- Holds the chemical valves at the rear of an overhead car wash and leads leaks into a sump, not onto cars.
- Datum: the lower inner mounting screw on the bracket's face; x toward the machine's middle, y rearward, z up.
- Bracket: M6 threads at x = 0 and −80, z = 0 and 46.
- Through the front: a 22 mm hose in its grommet at x = 115, z = 32; a panel screw's head at x = 75, z = 60.
- Valves: 180 × 50 × 110 mm high, 3.2 kg, centred at x = 165, y = 180; feet on M6 at x = 95 and 235, y = 144.
- Sump below: 180 × 240 mm, centred at x = 165, y = 120.
- An M30 sensor looks down at x = −16, y = 94.
- A tray ends at x = 323. The spray arm passes close under the inner front corner, at z = −31.
- Concentrated detergents; 200 a year.

The box is a tray for leaks first, so it is folded from one sheet, with no seam across the floor. Steel DC01 of 2.28 mm carries the valves' 3.2 kg and is zinc-plated and powder-coated after welding to the sump.

It measures 420 × 240 × 122 mm and is open at the top. The walls stand a little higher than the valves. Lengthwise it ends 13 mm short of the tray, and its floor at z = −28.5 stays above the arm.

Two 30 mm holes in the floor open into the sump. The folds' reliefs leave a small opening at each corner, outside the sump, where leaks would drip onto the cars, so the corners are welded shut, reliefs and all, when the sump is welded on. The welds are ground flush outside, because the front wall lies on the bracket and the arm passes 2.5 mm below the floor. The valves stand on two studs set in 6 mm holes, so there is no bolt head underneath. A 30.5 mm hole takes the sensor. It too lies outside the sump, and a plain nut on the M30 thread doesn't seal it: leaks would seep past the sensor onto the cars. So a 2 mm EPDM washer goes under the nut, with a 29 mm bore that grips the thread. The model below shows the corners open, as they are before welding.

The front wall has four 7 mm holes for the bracket and two of 30 mm: one for the hose's grommet, one that clears the panel screw's head.

The part in CadQuery (millimetres):

```python
"""Valve box. Open at the top; it drains into the sump. Its corners and their reliefs are welded shut with the sump, and drawn open.

The origin is the middle of the floor's underside; the brief's datum lies at x = -100, y = -120, z = 28.5, and the axes point the same ways.
"""

import cadquery as cq

T_HOOD = 1.52
T_BOX = 2.28
T_MID = 6.35
DEPTH = 1200
PANEL_SCREW_X = 1060
TAB_PITCH = 130
TAB_ZS = (110, 350)
TRAY_DROP = 42
TRAY_Z = -TRAY_DROP - T_HOOD
VALVE_BOX, VALVE_BOX_AT, VALVE_BOX_SCREWS = (420, 240, 122), (-1035, DEPTH + 115 + T_MID, TRAY_Z), [(x, z) for x in (-1215, -1135) for z in (-15, 31)]
VALVES_AT, VALVE_SCREW, VALVE_FOOT, SIDE_SONAR, CHEMICAL_X, CHEMICAL_Z = (65, 60), 140, -36, (-116, -26), -1020, 17
SUMP_X = 65


def both(size):
    return (-size, size)


def folded(plane, across, height, t, along):
    """A sheet bent into a U, with an inside radius of its own thickness."""
    return (
        cq.Workplane(plane)
        .moveTo(-across, height)
        .lineTo(-across, 2 * t)
        .tangentArcPoint((2 * t, -2 * t))
        .lineTo(across - 2 * t, 0)
        .tangentArcPoint((2 * t, 2 * t))
        .lineTo(across, height)
        .lineTo(across - t, height)
        .lineTo(across - t, 2 * t)
        .tangentArcPoint((-t, -t))
        .lineTo(-across + 2 * t, t)
        .tangentArcPoint((-t, t))
        .lineTo(-across + t, height)
        .close()
        .extrude(along, both=True)
    )


def tub(length, width, height, t):
    """A box folded from one sheet, open at the top, with a relief at each corner."""
    walls = cq.Workplane("XY", origin=(0, 0, 3 * t))
    return (
        folded("YZ", width / 2, height, t, length / 2 - 3 * t)
        .union(folded("XZ", length / 2, height, t, width / 2 - 3 * t))
        .union(
            walls.pushPoints([(0, y) for y in both((width - t) / 2)])
            .rect(length - 2 * (t + 0.2), t)
            .extrude(height - 3 * t)
        )
        .union(
            walls.workplane()
            .pushPoints([(x, 0) for x in both((length - t) / 2)])
            .rect(t, width - 2 * (t + 0.2))
            .extrude(height - 3 * t)
        )
    )


def holes(diameter, points, plane, depth):
    return plane.workplane().pushPoints(points).circle(diameter / 2).extrude(depth, combine=False)


length, width, height = VALVE_BOX
x, _, z = VALVE_BOX_AT
front = cq.Workplane("XZ", origin=(0, -width / 2, 0))
floor = cq.Workplane("XY")

box = (
    tub(*VALVE_BOX, T_BOX)
    .cut(holes(7, [(a - x, b - z) for a, b in VALVE_BOX_SCREWS], front, -T_BOX))
    .cut(holes(30, [(CHEMICAL_X - x, CHEMICAL_Z - z), (-PANEL_SCREW_X - x, TAB_ZS[0] - TAB_PITCH / 2 - z)], front, -T_BOX))
    .cut(holes(6, [(VALVES_AT[0] + a, VALVES_AT[1] + VALVE_FOOT) for a in both(VALVE_SCREW / 2)], floor, T_BOX))
    .cut(holes(30.5, [SIDE_SONAR], floor, T_BOX))  # sealed by an EPDM washer under the sensor's nut
    .cut(holes(30, [(SUMP_X + a, -50) for a in both(45)], floor, T_BOX))
)

result = box
```
